The removable tail of a survey drone, cone and fin together, is built as two halves joined on the centre plane. This is the right half. In mm, x aft from the nose, z up from the belly:
- It meets the fuselage on a line from x 1,016 on top to x 1,040 below. A 3 thick frame stands at x 1,046.
- On the centre plane: two 8 dowels at z 46 and 120, to x 1,076; a 6 lock tube at z 89; a 6 fin spar from x 1,089, z 110 to x 1,151, z 349.
- Crosswise at z 100: an 8 tailplane sleeve at x 1,125, and the elevator's 6 shaft at x 1,196 in 8 bushes.
- Two tailplane keys, 4 thick, come in crosswise at x 1,088, z 83 to 103, and lap round the lock tube.
- Also on the centre plane: a connector 24 wide and 10 high at z 67, from x 1,040 to 1,054, with its leads running aft; and a 10 sleeve round the lock tube from x 1,240 to the cone's end.
- Rudder hinged at x 1,195, z 124 to 361. Its 23 × 12 × 24 servo has its shaft at x 1,125, z 181 and is serviced from the right.
- The elevator's servo comes out downward.
- Side load on the fin: 15 N.
- Mass this far aft costs balance. 2,000 a year.

So many tubes and shafts cross here that the half is best treated as a moulded tray. The seats for tubes and shafts open to the centre plane, and the other half closes over them. Moulded foam gives all these seats in one shot.

Weight at the tail must be balanced in the nose, so the cone is cored to a 6 mm skin with 1.5° of draft. The fin stays mostly solid and leans on its spar. With 15 N acting some 120 mm up, the 6 × 4 mm tube sees about 1,800 N mm / 17 mm³ = 106 MPa.

Three pegs, 9 mm wide and 3.5 mm high, line the halves up for gluing. Above and below the rudder the fin is too thin to split, so this half stops short there and leaves the full thickness to the other. The rudder servo's pocket opens to the right, and the elevator servo's downward. The root fillet of the right tailplane is moulded on.

The part in CadQuery (millimetres):

```python
"""Tail right."""

import math
import cadquery as cq

HULL = [(0, 3, 67, 73, 2, 2), (15, 19, 54, 86, 2, 2.1), (45, 41, 35, 107, 2, 2.3), (100, 65, 15, 132, 2.1, 2.7), (170, 79, 6, 154, 2.1, 3.1),
        (260, 86, 2, 172, 2.2, 3.6), (360, 89, 1, 182, 2.2, 3.6), (480, 88, 1, 187, 2.2, 3.6), (600, 86, 1, 187, 2.2, 3.6), (720, 81, 2, 181, 2.2, 3.6),
        (840, 73, 7, 170, 2.2, 3.6), (950, 64, 16, 157, 2.2, 3.5), (1050, 56, 26, 142, 2.2, 3.2), (1150, 40, 42, 121, 2.1, 2.8), (1263, 11, 70, 92, 2, 2.2)]
HULL_SKIN = 6
TRAILING = 2.4
TAIL_Z = 100
TAIL_TE = 1244
TAIL_ROOT = ((1060, 64), (TAIL_TE, 29), 18)
FIN_ROOT, FIN_TIP = ((1047, 181), (1250, 119), 24), ((1125, 367), (1252, 378), 14)
FIN_CAP = ((27, 40), (13, 42))
DORSAL, FIN_HEEL = 75, ((1216, 10), (1251, 5))
STRIP = [(-3, 1), (-2, -0.4), (2, -0.4), (3, 1)]  # section of the shallow bands moulded into wing, tailplane and fin
FIN_STRIP = (0.38, (0.28, 0.72))
PLY = 3
GLUE = 0.05
FOAM_DRAFT = 1.5
TAIL_PEGS = [(1068, 142), (1162, 262), (1230, 76)]
PEG = (9, 3.5)
SLEEVE_WALL = 1
PLUG = (24, 10, 14)
SERVO_PLUG = (26, 8, 3)
ELEVATOR_X = 1196
ELEVATOR_HORN_Y = 9
RUDDER_X, RUDDER_Z, RUDDER_HORN_Z, RUDDER_HINGES = 1195, (124, 361), 185, (150, 250, 340)
GAP = 0.7
HINGE_HOLE = (21, 3.2)
HORN_HEIGHT = 15
HORN_GRIP = 9
RUDDER_SEAT = HORN_GRIP / 2
SERVO_17, SERVO_12, SERVO_LUG, ARM, ARM_PLANE = (28.5, 13, 30), (23, 12, 24), 5, 17, 4
RUDDER_SERVO = -3.5
ELEVATOR_SERVO = -2 * ARM
SERVO_COVER = (46, 34, 1)
LINK = 70
TAIL_SEAM = [(1016, 420), (1016, 133), (1040, 90), (1040, -10)]
TAIL_FRAME_X, TAIL_FRAME = (1004, 1046), [(28, 35), (44, 52), (44, 104), (22, 131)]
DOWEL_Z, DOWEL_X, DOWEL_D = (46, 120), (998, 1076), 8
TAIL_PLUG_Z = 67
LOCK_Z = 89
LENGTH = 1287
SLEEVE_X = (1240, 1269.5)
SLEEVE_D = 10
LOCK_TUBE_D = 6
WASHER = (9, 4.3, 0.8)
TAIL_SPAR_X = 1125
TAIL_SPAR_D = 6
KEY_X = 1088
KEY = 4
KEY_EYE = 6.2
FIN_SPAR = ((1089, 0, 110), (1151, 0, 349))
TAIL_BAY_X, TAIL_BAY_Z, CRADLE_X = (1095, 1212), TAIL_Z - 7, (1110, 1158)
TAIL_COVER = [(1104, -25.5), (1158, -25.5), (1170, -6), (1208, -6), (1208, 14), (1104, 17)]  # opens the elevator's servo and both its clevises
TAIL_COVER_Z, TAIL_COVER_SLOPE = 42.5, 11
JOINER_D = 6
BUSH = (8, 8)
BUSH_Y = 11.5


def along(rows, x):
    """The row at x, on smooth curves through the given rows."""
    k = max([0, *(i for i in range(len(rows) - 1) if rows[i][0] <= x)])
    steps = [b[0] - a[0] for a, b in zip(rows, rows[1:])]
    rates = [[(v - u) / h for u, v in zip(a, b)] for a, b, h in zip(rows, rows[1:], steps)]
    slopes = [rates[0], *([(p * j + q * h) / (h + j) if p * q > 0 else 0 for p, q in zip(a, b)] for a, b, h, j in zip(rates, rates[1:], steps, steps[1:])), rates[-1]]
    t, h = (x - rows[k][0]) / steps[k], steps[k]
    return [(1 + 2 * t) * (1 - t) ** 2 * a + t * (1 - t) ** 2 * h * p + t * t * (3 - 2 * t) * b + t * t * (t - 1) * h * q
            for a, b, p, q in zip(rows[k], rows[k + 1], slopes[k], slopes[k + 1])]


def arch(x, y, z, half, rise, fullness=2):
    """Half of a superellipse across x, from side to side over its crown."""
    def point(turn):
        c, s = math.cos(turn), math.sin(turn)
        r = (abs(c) ** fullness + abs(s) ** fullness) ** (-1 / fullness)
        return cq.Vector(x, y + half * r * c, z + rise * r * s)
    way = cq.Vector(0, 0, rise * math.pi / 14)
    return cq.Edge.makeSpline([point(k * math.pi / 14) for k in range(15)], tangents=[way, way * -1], parameters=list(range(15)), scale=False)


def deck(x, y=0):
    """The height of the fuselage's back at x and y."""
    _, half, keel, crown, n, _ = along(HULL, x)
    return (keel + crown) / 2 + (crown - keel) / 2 * max(1 - abs(y / half) ** n, 0) ** (1 / n)


def hull(wall=0, start=HULL[0][0], end=HULL[-1][0]):
    """The fuselage's outer body or, with a wall, the room inside it."""
    rings = []
    for k in range(27):
        x = start + (end - start) * (0.2 * k / 26 + 0.8 * (k / 26) ** 2)
        (_, half, keel, crown, above, below), ahead = along(HULL, x), along(HULL, x + 1)
        side, low, high = (wall * math.hypot(1, b - a) for a, b in zip((half, keel, crown), ahead[1:]))
        mid = (keel + crown) / 2
        rings.append(cq.Wire.assembleEdges([arch(x, 0, mid, half - side, crown - high - mid, above), arch(x, 0, mid, half - side, keel + low - mid, below)]))
    return cq.Solid.makeLoft(rings)


def ordinate(turn, chord, thick):
    """A point of a symmetric NACA four-digit section; turn runs from 1 (trailing edge, above) over 0 (nose) to -1."""
    s = turn * turn
    half = 5 * thick * (0.2969 * abs(turn) - 0.126 * s - 0.3516 * s ** 2 + 0.2843 * s ** 3 - 0.1036 * s ** 4) + min(TRAILING, thick / 2) / 2 * s
    return cq.Vector(chord * s, math.copysign(half, turn), 0)


def aerofoil(chord, thick):
    """Points and outward normals round a section."""
    turns = [k / 10 for k in range(10, -11, -1)]
    ways = [(ordinate(t + 0.001, chord, thick) - ordinate(t - 0.001, chord, thick)).normalized() for t in turns]
    return [(ordinate(t, chord, thick), cq.Vector(-w.y, w.x, 0)) for t, w in zip(turns, ways)]


def ring(points):
    """A section's outline: one spline round the nose, and the blunt trailing edge."""
    return cq.Wire.assembleEdges([cq.Edge.makeSpline(points, parameters=list(range(len(points)))), cq.Edge.makeLine(points[-1], points[0])])


def rounding(count=7):
    """Steps round a tip: how far out."""
    turns = [math.radians(84) * k / (count - 1) for k in range(count)]
    return [(math.sin(t) / math.sin(turns[-1]), math.cos(t)) for t in turns]


def bezier(a, b, c, t):
    return a * (1 - t) ** 2 + b * (2 * t * (1 - t)) + c * (t * t)


def loft_sides(wires, ruled=False):
    """A loft's four-edged side faces, without its ends."""
    return [face for face in cq.Solid.makeLoft(wires, ruled).Faces() if len(face.Edges()) == 4]


def blended(rings, buried):
    """A solid through a fillet's rings; its last ring is drawn on to a flat one inside the fuselage."""
    wires = [ring(points) for points in (*rings, buried)]
    sides = [*loft_sides(wires[:-1]), *loft_sides(wires[-2:], ruled=True)]
    ends = [cq.Face.makeFromWires(wires[0]), cq.Face.makeFromWires(wires[-1])]
    return cq.Solid.makeSolid(cq.Shell.makeShell([*sides, *ends])).fix()


def tail_points(nose, rear, thick, grow=0):
    """A symmetric section between two points of a plan: x, spanwise place, and height above the chord."""
    chord = rear[0] - nose[0]
    points = [p + n * (grow * (1 - 0.8 * p.x / chord)) for p, n in aerofoil(chord, thick)]
    return [(nose[0] + p.x, nose[1] + (rear[1] - nose[1]) * p.x / chord, p.y) for p in points]


def tail_surface(root, tip, cap, place):
    """A tapered tail surface with a rounded tip; place turns plan coordinates into the aeroplane's."""
    (nose, rear, thick), ((nose_rise, nose_rake), (rear_rise, rear_rake)) = tip, cap
    sweep = (nose[0] - root[0][0]) / (nose[1] - root[0][1])
    rings = [tail_points((nose[0] + nose_rake * (1 - full) + sweep * nose_rise * out, nose[1] + nose_rise * out), (rear[0] - rear_rake * out ** 1.5, rear[1] + rear_rise * out), thick * full) for out, full in rounding()]
    first, *rest = [ring([place(*p) for p in points]) for points in (tail_points(*root), *rings)]
    return cq.Solid.makeLoft([first, rest[0]], True).fuse(cq.Solid.makeLoft(rest))


def tail_strip(root, tip, strip, place):
    """The shallow band along one side of a tail surface."""
    share, run = strip
    a, b = [cq.Vector(*nose, 0) + (cq.Vector(*rear, 0) - cq.Vector(*nose, 0)) * share + cq.Vector(0, 0, ordinate(math.sqrt(share), 1, thick).y) for nose, rear, thick in (root, tip)]
    return cq.Solid.makeLoft([cq.Wire.makePolygon([place(p.x + u, p.y, p.z + v) for u, v in STRIP], close=True) for p in [a + (b - a) * t for t in run]])


def level(x, y, height):
    return cq.Vector(x, y, TAIL_Z + height)


def upright(x, z, height):
    return cq.Vector(x, height, z)


def tailplane_stub():
    """The fillet between the tail cone and the tailplane's root."""
    nose, rear, thick = TAIL_ROOT
    rings = [[level(*p) for p in tail_points((nose[0], nose[1] - inward), (rear[0], rear[1] - inward), thick, grow)] for inward, grow in ((0, 0), (6, 0.8), (12, 3), (18, 6), (24, 9))]
    return blended(rings, [cq.Vector(p.x, -3, p.z) for p in rings[-1]])


def fin_panel():
    return tail_surface(FIN_ROOT, FIN_TIP, FIN_CAP, upright)


def fin_saddle():
    """The fillet between the fin and the fuselage's back, drawn forward into a dorsal ridge."""
    (nose, rear, thick), lines = FIN_ROOT, []
    for (x, z, y), (p, n) in zip(tail_points(*FIN_ROOT), aerofoil(rear[0] - nose[0], thick)):
        aft = p.x / (rear[0] - nose[0])
        foot_x, foot_y = x - DORSAL * (1 - aft) ** 3, y * 1.5 + n.y * (10 - 4 * aft)
        top = cq.Vector(x, y, z)
        bend = cq.Vector(x - 20 * (1 - aft) ** 2, y, deck(x, y) + 4 + 14 * (1 - aft) ** 8)
        foot = cq.Vector(foot_x, foot_y, deck(foot_x, foot_y) - 3)
        lines.append([bezier(top, bend, foot, k / 5) for k in range(6)])
    rings = [[line[k] for line in lines] for k in range(6)]
    return blended(rings, [cq.Vector(p.x, p.y, 80) for p in rings[-1]])


FAR = 1400


def slab(x=(-50, FAR), y=(-FAR, FAR), z=(-50, 450)):
    (x0, x1), (y0, y1), (z0, z1) = sorted(x), sorted(y), sorted(z)
    return cq.Solid.makeBox(x1 - x0, y1 - y0, z1 - z0, cq.Vector(x0, y0, z0))


def about(middle, size):
    return middle - size / 2, middle + size / 2


def rod(start, end, d):
    way = cq.Vector(*end) - cq.Vector(*start)
    return cq.Solid.makeCylinder(d / 2, way.Length, cq.Vector(*start), way)


def spanwise(at, y, d):
    return rod((at[0], y[0], at[1]), (at[0], y[1], at[1]), d)


def fore_aft(x, z, d, y=0):
    return rod((x[0], y, z), (x[1], y, z), d)


def rectangle(u, v):
    return [(u[0], v[0]), (u[1], v[0]), (u[1], v[1]), (u[0], v[1])]


def sideways(outline, y, radius=0, taper=0):
    """A side view with rounded corners, drawn from the first y to the second."""
    points = [(z, x) for x, z in outline]
    profile = cq.Sketch().polygon([*points, points[0]])
    if radius:
        profile = profile.vertices().fillet(radius).reset()
    return cq.Workplane("ZX", origin=(0, y[0], 0)).placeSketch(profile).extrude(y[1] - y[0], taper=taper).val()


def across(half, x, grow):
    """A frame's outline from its right half, standing at x."""
    outline = [*half, *((-y, z) for y, z in reversed(half))]
    return cq.Workplane("YZ", origin=(x[0], 0, 0)).polyline(outline).close().offset2D(grow, "intersection").extrude(x[1] - x[0]).val()


ELEVATOR = cq.Location(cq.Vector(ELEVATOR_X, ELEVATOR_HORN_Y, TAIL_Z))
RUDDER = cq.Location(cq.Plane(origin=(RUDDER_X, 0, RUDDER_HORN_Z), xDir=(1, 0, 0), normal=(0, -1, 0)))
TAIL_COVER_TOP = cq.Location(cq.Vector(TAIL_COVER[0][0], 0, TAIL_COVER_Z), cq.Vector(0, 1, 0), -TAIL_COVER_SLOPE)

# each point hinge's fixed leg: the pin lies along the frame's y
RUDDER_LEGS = [RUDDER * cq.Location(cq.Vector(0, z - RUDDER_HORN_Z, 0), cq.Vector(0, 1, 0), 180) for z in RUDDER_HINGES]


class Linkage:
    """A servo, its arm, a pushrod and a horn, laid out in a control surface's frame."""

    def __init__(self, frame, case, shaft_z, horn_z):
        self.frame, self.case, self.shaft_z = frame, case, shaft_z
        arm_way = 1 if shaft_z < horn_z else -1
        tip_z = shaft_z + arm_way * ARM
        self.x = -math.sqrt(LINK ** 2 - (horn_z - tip_z) ** 2)
        self.servo = frame * cq.Location(cq.Plane(origin=(self.x, -ARM_PLANE, shaft_z), xDir=(1, 0, 0), normal=(0, 1, 0)))
        self.cover = frame * cq.Location(cq.Vector(self.x + (case[0] - case[1]) / 2, -(ARM_PLANE + SERVO_COVER[1] / 2), shaft_z - case[1] / 2 - SERVO_COVER[2]))

    def pockets(self):
        """The servo's pocket, the arm's slot and the cover's recess, all open to the horn's side."""
        (length, width, height), top, out = self.case, self.shaft_z + self.case[1] / 2, -40
        x = (self.x - width / 2 - GLUE, self.x - width / 2 + length + GLUE)
        parts = [slab(x, (-ARM_PLANE + 0.5, -ARM_PLANE - height - GLUE), (out, top)),
                 slab((x[0] - SERVO_LUG - 1, x[1] + SERVO_LUG + 1), (-ARM_PLANE - 5, -ARM_PLANE - 9), (out, top)),
                 slab(about(self.x, 2 * ARM + 4), about(0, 2 * ARM_PLANE), (out, self.shaft_z + 5))]
        recess = slab(about(0, SERVO_COVER[0] + 0.4), about(0, SERVO_COVER[1] + 0.4), (out / 2, SERVO_COVER[2]))
        return [*(part.moved(self.frame) for part in parts), recess.moved(self.cover)]


RUDDER_LINK = Linkage(RUDDER, SERVO_12, RUDDER_SERVO, -RUDDER_SEAT - HORN_HEIGHT)
ELEVATOR_LINK = Linkage(ELEVATOR, SERVO_17, ELEVATOR_SERVO, -ARM)


def hinge_holes(legs):
    return [fore_aft((-HINGE_HOLE[1], HINGE_HOLE[0]), 0, HINGE_HOLE[1]).moved(leg) for leg in legs]


def pegs(places):
    """Locating pegs on the right half's joint face."""
    return [cq.Solid.makeCone(PEG[0] / 2, PEG[0] / 2 - 0.6, PEG[1], cq.Vector(x, 0, z), cq.Vector(0, -1, 0)) for x, z in places]


def fin_body():
    return fin_saddle().fuse(fin_panel())


def tail_region():
    return sideways([*TAIL_SEAM, (FAR, TAIL_SEAM[-1][1]), (FAR, TAIL_SEAM[0][1])], (-200, 200))


def cored(room, outlines, radius):
    """Parts of a shell's inside, each drawn from the joint face."""
    return [room.intersect(sideways(outline, (-1, 100), radius=radius, taper=FOAM_DRAFT)) for outline in outlines]


def rudder_span(gap=0):
    return RUDDER_Z[0] - RUDDER_HORN_Z - gap, RUDDER_Z[1] - RUDDER_HORN_Z + gap


def tail_blank():
    """The right half of the tail cone and fin. Above and below the rudder the fin is too thin to split: the left half carries all of it."""
    heel = [(x, z) for x, rise in FIN_HEEL for z in (RUDDER_Z[0], deck(x) + rise)]
    share = slab(y=(0, 300)).cut(slab((RUDDER_X - GAP - 1, FAR), (-30, 30), (RUDDER_Z[1], 450)), sideways([*heel[:2], *heel[:1:-1]], (-9, 9)))
    return (
        cq.Workplane(obj=hull().fuse(fin_body()).fuse(tailplane_stub()).intersect(tail_region()))
        .intersect(cq.Workplane(obj=share))
        .cut(cq.Workplane(obj=slab((-GAP, 150), rudder_span(1.2), (-30, 30)).moved(RUDDER)))
        .cut(cq.Workplane(obj=slab(about(ELEVATOR_X, JOINER_D + 2), (20, 60), (TAIL_Z, TAIL_Z + 16))))
        .cut(cq.Workplane(obj=tail_strip(FIN_ROOT, FIN_TIP, FIN_STRIP, upright)))
        .val()
    )


def tail_pockets():
    """What both tail halves hold."""
    x, z, seat = ELEVATOR_X + ELEVATOR_LINK.x, TAIL_Z + ELEVATOR_SERVO, TAIL_FRAME_X[1] + PLY
    throat = [(ELEVATOR_X + u, TAIL_Z + v) for u, v in ((-12, -11), (12, -11), (5, 5), (-5, 5))]
    return [across(TAIL_FRAME, (TAIL_FRAME_X[1] - GLUE, seat + GLUE), grow=GLUE), *(fore_aft((1010, DOWEL_X[1]), dowel_z, DOWEL_D + 2 * GLUE) for dowel_z in DOWEL_Z),
            fore_aft((1010, SLEEVE_X[0] + 1), LOCK_Z, LOCK_TUBE_D + 0.6), fore_aft((seat - 1, seat + WASHER[2] + 0.2), LOCK_Z, WASHER[0] + 0.2),
            fore_aft((SLEEVE_X[0], LENGTH), LOCK_Z, SLEEVE_D + 2 * GLUE), slab((FIN_ROOT[1][0] + 2, LENGTH), (-1, SLEEVE_D / 2 + GLUE), (LOCK_Z, 110)),
            slab((1035, TAIL_SEAM[-1][0] + PLUG[2]), (-1, PLUG[0] / 2 + GLUE), about(TAIL_PLUG_Z, PLUG[1] + 2 * GLUE)), slab((1045, x), (-1, 8), about(TAIL_PLUG_Z, 8)),
            slab((CRADLE_X[0] - 6, CRADLE_X[1] + 6), (-1, 10), (z - 12, TAIL_BAY_Z + 0.5)), sideways(throat, (-1, BUSH_Y), radius=2),
            spanwise((ELEVATOR_X, TAIL_Z), (-1, 60), JOINER_D + 0.6), spanwise((ELEVATOR_X, TAIL_Z), (-1, BUSH_Y + BUSH[1]), BUSH[0] + 2 * GLUE),
            spanwise((TAIL_SPAR_X, TAIL_Z), (-1, 70), TAIL_SPAR_D + 2 * SLEEVE_WALL + 2 * GLUE), slab(about(KEY_X, KEY + 0.3), (-1, 70), (LOCK_Z - KEY_EYE - 0.2, TAIL_Z + 3.2)),
            rod(*FIN_SPAR, TAIL_SPAR_D + 2 * GLUE), *hinge_holes(RUDDER_LEGS),
            # the rudder servo's lead and plug go down through the fin
            slab(about(x + 12, SERVO_PLUG[1] + 2), (-1, 3.5), (TAIL_BAY_Z, RUDDER_HORN_Z - SERVO_12[2])), slab(about(x + 12, SERVO_PLUG[1] + 2), (-1, 8), (TAIL_BAY_Z - 1, TAIL_Z + 10))]


def tail_bays():
    """The cone is cored to its skin."""
    outlines = [rectangle(TAIL_BAY_X, (20, TAIL_BAY_Z)), rectangle((1057, KEY_X - 7), (DOWEL_Z[0] + 8, DOWEL_Z[1] - 8)), rectangle((1102, ELEVATOR_X - 30), (TAIL_Z + 9, 150))]
    return cored(hull(HULL_SKIN, 1050, 1220), outlines, 4)


def elevator_cradle():
    """The elevator servo's pocket, most of it in the left half; the servo comes out downward."""
    (length, width, height), x = SERVO_17, -SERVO_17[1] / 2
    down = (x - GLUE, width + 3)
    cradle = [slab((x - GLUE, x + length + GLUE), down, (-height, 1)), slab((x - SERVO_LUG - 0.5, x + length + SERVO_LUG + 0.5), down, (-8, 1))]
    return [*(part.moved(ELEVATOR_LINK.servo) for part in cradle), tail_cover_plan(top=5)]


def tail_cover_plan(top=0):
    plan = cq.Workplane("XY", origin=(0, 0, 10)).polyline(TAIL_COVER).close().extrude(70).val()
    return plan.intersect(slab(z=(-60, top)).moved(TAIL_COVER_TOP))


def fin_pockets():
    """The rudder's servo goes in from the right."""
    return RUDDER_LINK.pockets()


blank = tail_blank().cut(*tail_bays()).clean()
pockets = [*tail_pockets(), *elevator_cradle(), *fin_pockets()]
extras = pegs(TAIL_PEGS)

piece = blank.cut(*pockets).clean().fuse(*extras).clean()

result = cq.Workplane(obj=piece)
```
